Datum for this part: the lower front corner of its inner face, with x outward, y back and z up. It is the right wall of a drawer that holds 6 kg.

- In front, a panel with cam bolts at z 48 and 112 and a 6 mm dowel hole at z 80.
- A 3 mm floor, underside at z 14, reaches 5.5 into this part. Contents stand up to 130 above the floor.
- The drawer's back is 12 thick, from y 350 to 362, with screw pilots in its end at z 48 and 112.
- The chest's wall is at x 24.7, and a runner fills the 12.7 next to it. The runner's rail hooks under this part, with 3.5 x 12 screws at y 69, 165 and 293.
- The chest's back panel is at y 385.

If a child climbs on the open drawer, this side takes 135 N at its front, 290 mm from the runner's front wheel. 6,000 a year, assembled by the buyer.

The runner leaves exactly 12 mm for the board, so it is 12 mm MDF, 147 high, routed and painted.

The floor's groove runs the whole length, 3.5 wide and 6 deep, half the board. Runner pilots go up into the lower edge just over 11 mm, and so stop below the groove.

Two cams draw the front tight. Their pockets open on the inner face. The runner stays below z 27 and would clear them on either face, but a cam that worked loose on the outer one could drop into it. They are 9.5 deep, which leaves 2.5 mm. A dowel between them takes the shear.

Two 4 x 40 screws pass through countersunk holes into the drawer's back. The side runs on 6 mm past the back, to y 368, so those screws sit 12 mm from the end instead of 6. That still clears the chest's back panel by 17 mm.

A climbing child bends the side with 135 x 290 = 39,000 Nmm: under 1 MPa at the grooved section.

The part in CadQuery (millimetres):

```python
"""Right drawer side."""

import cadquery as cq

SHEET = 3  # the drawer's floor, and the chest's back panel
DOWEL_D = 6
DOWEL_L = 30
DOWEL_IN = 8
CAM_D = 15
CAM_FLOOR = 3.5
CAM_EDGE = 34
CAM_BORE = 8
SCREW_D = 4
SCREW_PLAY = 0.5  # of a wood screw in its clearance hole
SPARE = 1  # blind holes run on past what goes into them
BOARD = 12
BOX_D = 350
BOX_H = 130
BOX_TAIL = 6
GROOVE_Z = 14
GROOVE_W = 3.5
GROOVE_D = 6
BOX_JOINT_ZS, BOX_DOWEL_Z = (48, 112), 80  # cams at the front and screws at the back; a dowel between the cams
DRAWER_YS = (69, 165, 293)
RUNNER_SCREW_D, RUNNER_SCREW_L, RUNNER_PILOT = 3.5, 12, 2.5
BOARD_H = GROOVE_Z + SHEET + BOX_H
BOX_SIDE_L = BOX_D + BOARD + BOX_TAIL
RUNNER_HEAD = RUNNER_SCREW_D / 2  # height of a runner screw's head over the wood
DOWEL_OUT = DOWEL_L - DOWEL_IN

side = cq.Workplane("XY").box(BOARD, BOX_SIDE_L, BOARD_H, centered=False)
groove = cq.Workplane("XY", origin=(0, 0, GROOVE_Z)).box(GROOVE_D, BOX_SIDE_L, GROOVE_W, centered=False)

# bolt bores from the front edge, and the cams' pockets in the inner face
cam_bores = (
    cq.Workplane("XZ")
    .pushPoints([(BOARD / 2, z) for z in BOX_JOINT_ZS])
    .circle(CAM_BORE / 2)
    .extrude(-CAM_EDGE)
)
cam_pockets = (
    cq.Workplane("YZ")
    .pushPoints([(CAM_EDGE, z) for z in BOX_JOINT_ZS])
    .circle(CAM_D / 2)
    .extrude(BOARD / 2 + CAM_FLOOR)
)

dowel_bore = (
    cq.Workplane("XZ")
    .center(BOARD / 2, BOX_DOWEL_Z)
    .circle(DOWEL_D / 2)
    .extrude(-(DOWEL_OUT + SPARE))
)

# pilots for the runner screws, from below
runner_pilots = (
    cq.Workplane("XY")
    .pushPoints([(BOARD / 2, y) for y in DRAWER_YS])
    .circle(RUNNER_PILOT / 2)
    .extrude(RUNNER_SCREW_L - RUNNER_HEAD + SPARE)
)

side = side.cut(groove).cut(cam_bores).cut(cam_pockets).cut(dowel_bore).cut(runner_pilots)

# countersunk screw holes at the back, from the outer face
side = (
    side.copyWorkplane(cq.Workplane("YZ", origin=(BOARD, 0, 0)))
    .pushPoints([(BOX_D + BOARD / 2, z) for z in BOX_JOINT_ZS])
    .cskHole(SCREW_D + SCREW_PLAY, 2 * SCREW_D, 90)
)

result = side
```
